- Joins a quadcopter's arm tube to its upright hinge. One piece must serve all four arms, two of them upside down: 8,000 a year.
- Datum: on the tube's axis; x out along the arm, y toward the hinge pin, z up.
- Tube: carbon, 40 mm, from x = −28 outward; its bore carries cables.
- Hinge pin: 8 mm, at x = 0, y = 31, in two bushes 10 mm outside, 6.5 long, with 1 mm flanges.
- Frame plates at z = ±30; a fixed cover inboard of x = −31.
- An 8 mm lock pin rises 8 mm from the lower plate. Open, it stands at (21.2, 3.2) on front arms and (−14.6, −3.0) on rear ones. Folded, it stands at (−31.1, 15.0) or (−31.1, 11.0), and must then hold the arm yet stop 2 mm or more short of full travel.
- Stop posts meet a flat at y = 40, between x = −20 and 22.
- Lift bends the joint with 142 N·m.

The section is the same all along the arm, a ring with a cheek above and below, so I slice it from a 6061-T6 extrusion, 60 mm long, and machine only what must fit.

The cheeks are faced to 57.6 mm. With the two bush flanges that leaves 0.4 mm of end play between the plates. The bushes stand about 51 mm apart, so 142 N·m gives 2.8 kN each, or 43 MPa on 10 × 6.5 mm.

The ring is bored to 40.2 for a 0.1 mm glue line. Two 3 mm holes serve the glue, and two short M4 screws pin the tube without blocking its bore.

Both cheeks get lock holes for front and rear arms, so the piece works either way up. They are 7.4 mm deep, which stops short of the glue. In the tail, a shelf 4 mm deep catches the folded arm's lock pin 2.8 mm short of home, and its wall holds the arm. Behind the outer 20 mm the ring is milled open.

The part in build123d (millimetres):

```python
"""Knuckle."""

import math
from functools import cache
from build123d import *

FOLD = {"front": 100, "rear": 34}
TUBE_D = 40
LEAD_IN = 0.4
PITCH = {3: 0.5, 4: 0.7, 5: 0.8}
KNUCKLE_L, RING_L, RING_D, BOND = 60, 20, 48, 0.1
CHEEK_IN, CHEEK_OUT, CHEEK_Y = 21, 28.8, (-13, 40)
KNUCKLE_STOCK = 0.5  # bored out of the ring and faced off each cheek
PIN_Y = 31
BUSH_D = 10
BUSH_FLANGE = (15, 1)
TUBE_SCREW = (0, 4)
GLUE_PORT, GLUE_ANGLE = 3, 25  # two holes in the ring
LOCK_ARM = {"front": 35, "rear": 37}
LOCK_D = 8
LOCK_HOLE = 8.1
LOCK_DEEP = 7.4
SHELF_W, SHELF_DEEP, SHELF_Y, SHELF_R = 3, 4, (3, 22), 3.5  # a shelf in each cheek's tail, on which the lock pin holds the folded arm


def tan(angle):
    return math.tan(math.radians(angle))


def polar(radius, angle):
    return Vector(radius * math.cos(math.radians(angle)), radius * math.sin(math.radians(angle)))


def inset(points, by):
    """A polygon with each side moved inward."""
    pts = [Vector(*p) for p in points]
    turn = math.copysign(1, sum(a.cross(b).Z for a, b in zip(pts, pts[1:] + pts[:1])))
    out = []
    for a, b, c in zip(pts[-1:] + pts, pts, pts[1:] + pts[:1]):
        m, n = (Vector(0, 0, turn).cross(d).normalized() for d in (b - a, c - b))
        out.append(tuple(b + (m + n) * (by / (1 + m.dot(n))))[:2])
    return out


def outline(points, radii=0):
    """A face with these corners, rounded by one radius or by one each."""
    pts = [Vector(*p) for p in points]
    radii = radii if isinstance(radii, (list, tuple)) else [radii] * len(pts)
    corners = []
    for a, b, c, r in zip(pts[-1:] + pts, pts, pts[1:] + pts[:1], radii):
        u, v = (a - b).normalized(), (c - b).normalized()
        half = math.acos(u.dot(v)) / 2
        corners.append((b + u * (r / math.tan(half)), b + (u + v).normalized() * (r / math.sin(half) - r), b + v * (r / math.tan(half))) if r else (b,))
    edges = []
    for here, ahead in zip(corners, corners[1:] + corners[:1]):
        edges += [Edge.make_three_point_arc(*here)] if len(here) > 1 else []
        edges.append(Edge.make_line(here[-1], ahead[0]))
    return Face(Wire(edges))


def rectangle(x0, x1, y0, y1):
    return [(x0, y0), (x1, y0), (x1, y1), (x0, y1)]


def prism(plane, points, start, end, draft=0, radius=0, true_at=None):
    """The outline drawn on the plane, from start to end along its normal and narrowing that way by the draft."""
    datum = start if true_at is None else true_at
    faces = [plane.offset(h) * outline(inset(points, (h - datum) * tan(draft)), radius and radius - (h - datum) * tan(draft)) for h in (start, end)]
    with BuildPart(mode=Mode.PRIVATE) as solid:
        loft(faces, ruled=True) if draft else extrude(faces[0], end - start, dir=plane.z_dir)
    return solid.part


def turned(profile, plane=Plane.XY, radii=0):
    """A profile of (radius, height) revolved about the plane's normal."""
    return Solid.revolve(plane * (Plane.XZ * outline(profile, radii)), 360, Axis(plane.origin, plane.z_dir))


def cut(*tools):
    add(list(tools), mode=Mode.SUBTRACT)


def lock_point(kind):
    """Where the lock pin enters the open knuckle; when the arm is folded, the same pin stands on the shelf in the knuckle's tail."""
    behind = math.degrees(math.acos(-(KNUCKLE_L / 2 - SHELF_W + LOCK_D / 2 + 0.1) / LOCK_ARM[kind]))
    return tuple(Vector(0, PIN_Y) + polar(LOCK_ARM[kind], FOLD[kind] - behind))[:2]


def bores(holes):
    """Drilled holes from a table of (mouth, way, diameter, depth, kind); a tapped hole keeps its drill's end."""
    out = []
    for at, way, d, depth, kind in holes:
        plane, r = Plane(origin=at, z_dir=way), d / 2
        if kind == "tapped blind":
            core, end = r - PITCH[d] / 2, depth + 3 * PITCH[d]
            out.append(turned([(0, 0), (r, 0), (r, depth), (core, depth), (core, end), (0, end + 0.6 * core)], plane))
        elif kind == "chamfer":
            out.append(turned([(0, 0), (r + depth, 0), (r - depth, 2 * depth), (0, 2 * depth)], plane))
        else:
            sink = {"reamed": LEAD_IN, "blind": LEAD_IN, "tapped sunk": 1.25 * r}.get(kind)
            mouth = [(r + sink, 0), (r, sink)] if sink else [(r, 0)]
            out.append(turned([(0, 0), *mouth, (r, depth), (0, depth + 0.6 * r * (kind == "blind"))], plane))
    return out


KNUCKLE_HOLES = [
    ((0, PIN_Y, CHEEK_OUT), (0, 0, -1), BUSH_D, 2 * CHEEK_OUT, "reamed"),
    *(((0, PIN_Y, way * CHEEK_OUT), (0, 0, -way), BUSH_D, BUSH_FLANGE[1], "chamfer") for way in (1, -1)),  # clears the bend of the bush's flange
    *(((*TUBE_SCREW, way * CHEEK_OUT), (0, 0, -way), 4, 10, "tapped sunk") for way in (1, -1)),
    *((Vector(KNUCKLE_L / 2 - RING_L / 2, 0, 0) + out * RING_D / 2, -out, GLUE_PORT, 5, "clear") for out in (Vector(0, -1, 0).rotate(Axis.X, angle) for angle in (GLUE_ANGLE, -GLUE_ANGLE))),
]


@cache
def knuckle_section():
    """As extruded: a ring with a cheek above and below."""
    out = CHEEK_OUT + KNUCKLE_STOCK
    with BuildSketch(mode=Mode.PRIVATE) as section:
        add(outline([(CHEEK_Y[0], -out), (CHEEK_Y[1], -out), (CHEEK_Y[1], -CHEEK_IN), (17, -CHEEK_IN), (17, CHEEK_IN), (CHEEK_Y[1], CHEEK_IN), (CHEEK_Y[1], out), (CHEEK_Y[0], out)], [2, 1, 1, 2, 2, 1, 1, 2]))
        Circle(RING_D / 2)
        Circle(TUBE_D / 2 + BOND - KNUCKLE_STOCK, mode=Mode.SUBTRACT)
    return section.sketch


def box(x0, x1, y0, y1, z0, z1, radius=0):
    return prism(Plane.XY, rectangle(x0, x1, y0, y1), z0, z1, radius=radius)


r, end = TUBE_D / 2 + BOND, KNUCKLE_L / 2
with BuildPart() as knuckle:
    extrude(Plane.YZ * knuckle_section(), end, both=True)
    split(bisect_by=Plane.XY.offset(CHEEK_OUT), keep=Keep.BOTTOM)
    split(bisect_by=Plane.XY.offset(-CHEEK_OUT))
    cut(turned([(0, -end), (r, -end), (r, end - LEAD_IN), (r + LEAD_IN, end), (0, end)], Plane.YZ))
    cut(prism(Plane.XY, rectangle(-KNUCKLE_L, end - RING_L, -RING_D, CHEEK_Y[0]), -40, 40))
    cut(*(box(-KNUCKLE_L, SHELF_W - end, *SHELF_Y, *sorted((way * CHEEK_OUT, way * (CHEEK_OUT - SHELF_DEEP))), SHELF_R) for way in (1, -1)))
    cut(*bores(KNUCKLE_HOLES), *bores([((*lock_point(kind), way * CHEEK_OUT), (0, 0, -way), LOCK_HOLE, LOCK_DEEP, "reamed") for kind in FOLD for way in (1, -1)]))

result = knuckle.part
```
